- Cross rail in the end frame of an outdoor cabinet. It carries one end of a floor or of the deck under a drawer.
- It joins two upright posts, 20 mm square, whose facing sides are 360 mm apart. It must lie flush with them inside and outside.
- Two M6 bolts come in level from inside the cabinet, 60 and 300 mm from the front post and at the rail's mid-height. They reach up to 15 mm past its inner face.
- A woven cover closes the outside, so nobody can hold a nut there.
- Load: 100 N downward, shared by the bolts.
- It stands in rain all year.
- 30,000 a year (three per cabinet).

The posts settle the depth, so I use the same 20 x 20 x 1 mm S235 tube. It is sawn square to 360 mm, MIG welded between the posts and powder coated with the frame.

The bolts need a thread that stays put without a hand behind it, and a 1 mm wall is too thin to tap. Two 9.2 mm holes in the inner wall take M6 rivet nuts; the coat brings the holes down to about 9 mm. The outer wall stays whole. The far wall begins 19 mm in, so a bolt that reaches 15 mm does not touch it.

Strength is no problem: 50 N at 60 mm from each post is 3 N·m, or about 7 MPa.

The model, in CadQuery:

```python
"""Side rail. The origin is at its middle, and +z points into the cabinet: the nut holes are in the inner wall."""

import cadquery as cq

BIG = 20
WALL, CORNER = 1, 1.5  # wall and outside corner radius
DEPTH = 400
NUT_HOLE = 9.2  # for a rivet nut: 9 once coated
BOLT_ROW = [-120, 120]


def tube(size, length):
    """Square tube along x."""
    bore = (
        cq.Workplane("YZ")
        .rect(size - 2 * WALL, size - 2 * WALL)
        .extrude(length / 2, both=True)
        .edges("|X")
        .fillet(CORNER - WALL)
    )
    return (
        cq.Workplane("YZ")
        .rect(size, size)
        .extrude(length / 2, both=True)
        .edges("|X")
        .fillet(CORNER)
        .cut(bore)
    )


nut_holes = (
    cq.Workplane("XY")
    .pushPoints([(x, 0) for x in BOLT_ROW])
    .circle(NUT_HOLE / 2)
    .extrude(BIG)
)

result = tube(BIG, DEPTH - 2 * BIG).cut(nut_holes)
```
